Eight contact springs have to be held in place inside an RJ45 jack until they are soldered. This piece holds them.
- Datum: middle of the jack's front at board level; y to the rear, z up. The board lies at z = 0.
- Springs: 0.48 wide, 0.5 thick, pitch 1.02. Their legs lie with undersides at z = 0.8 and end in tails through the board at y = 9.2, 10.8 or 12.4. Three pairs cross over each other between y = 2.7 and 5. They are pressed in from above, on barbs 0.68 wide.
- Housing: a channel open at the rear, ending at y = 2.4, 9.8 wide there and 10.1 at the rear, with side grooves 11.4 to 11.7 across from z = 0.95 to 2.05. A window in each side wall runs from y = 12.7 to 15.8 at the board and narrows upwards, to 12.8 and 15.7 at z = 1.95.
- Shield flap behind at y = 17.5.
- A plug presses each spring down with up to 2 N. Wave soldering follows.
- 720,000 a year.

The springs' legs set the floor at 0.8, and the board right below takes the plug's push. I mould the piece in glass-filled PBT, which stands the solder wave.

Each leg has a groove of 0.58, so 0.05 a side is free while the spring's barb bites 0.05 a side. The teeth between the grooves are 0.7 high, enough to part the legs and low enough to fill. They begin at y = 5.3, because ahead of that the crossing pairs need the full width. Each groove slopes down into its tail's hole, which makes room for the spring's bend.

Rails 11.2 across guide the piece into the housing, with their front corners cut back over 1 mm to find the grooves. Barbs rise 0.5 a side over 2.5 and end square at y = 15.5, so they slip in and catch in the windows with about 0.2 of end play. The mould parts at the rails' top.

CAD program (OpenSCAD, mm):

```openscad
// Contact insert.

$fn = 96;
eps = 0.01;

SLIT = 0.58;  // grooves for the springs
TOOTH_H = 0.7;  // the teeth between them are low, so that glass-filled PBT fills them
PIN_PITCH = 1.02;
PIN_X = [for (i = [0:7]) (3.5 - i) * PIN_PITCH];  // pin 1 stands on the right
INSERT_W = 9.6;
INSERT_H = 1.95;
INSERT_Y = 2.4;
INSERT_END = 17;
INSERT_FLOOR = 0.8;
LANES_Y = [5.3, 14];  // the teeth between the contacts begin behind their crossings
LANES_W = 7 * PIN_PITCH + SLIT;
RAIL_W = 11.2;
RAIL_Z = 1.05;
RAIL_H = 0.9;
BARB = 0.5;
BARB_Y = [13, 15.5];
CONTACT_T = 0.5;
CONTACT_R = 1;
ROW_Y = 10.8;  // three rows of tails, whose pads stand over 0.6 apart for the solder wave
ROW_PITCH = 1.6;

// y and x of the tail
SHORT = [ROW_Y - ROW_PITCH, -PIN_PITCH];
LONG = [ROW_Y + ROW_PITCH, PIN_PITCH];
STRAIGHT = [ROW_Y, 0];
CONTACTS = [for (i = [0:7]) [PIN_X[i], [SHORT, LONG, STRAIGHT][i % 3]]];

// A box between two values on each axis.
module block(x, y, z) {
    translate([x[0], y[0], z[0]])
        cube([x[1] - x[0], y[1] - y[0], z[1] - z[0]]);
}

// rails with lead-ins and barbs
module rails() {
    x = RAIL_W / 2;
    side = [
        [INSERT_W / 2, INSERT_Y],
        [x, INSERT_Y + 1],
        [x, BARB_Y[0]],
        [x + BARB, BARB_Y[1]],
        [x, BARB_Y[1]],
        [x, INSERT_END]
    ];
    translate([0, 0, RAIL_Z])
        linear_extrude(RAIL_H)
            polygon(concat(side, [for (i = [len(side) - 1:-1:0]) [-side[i][0], side[i][1]]]));
}

// a groove for each leg, which slopes down to its tail's hole
module groove(tail_y) {
    end = tail_y + CONTACT_T / 2;
    rotate([90, 0, 90])
        linear_extrude(SLIT, center = true)
            polygon([
                [INSERT_Y - eps, INSERT_FLOOR],
                [end - CONTACT_T - CONTACT_R, INSERT_FLOOR],
                [end - SLIT, 0],
                [end - SLIT, -eps],
                [end, -eps],
                [end, INSERT_H + eps],
                [INSERT_Y - eps, INSERT_H + eps]
            ]);
}

module insert() {
    difference() {
        union() {
            block([-INSERT_W / 2, INSERT_W / 2], [INSERT_Y, INSERT_END], [0, INSERT_H]);
            rails();
        }

        for (i = [0:1])
            block([-LANES_W / 2, LANES_W / 2],
                  [INSERT_Y - eps, LANES_Y[i]],
                  [INSERT_FLOOR + i * TOOTH_H, INSERT_H + eps]);

        for (contact = CONTACTS)
            translate([contact[0] + contact[1][1], 0, 0])
                groove(contact[1][0]);
    }
}

insert();
```
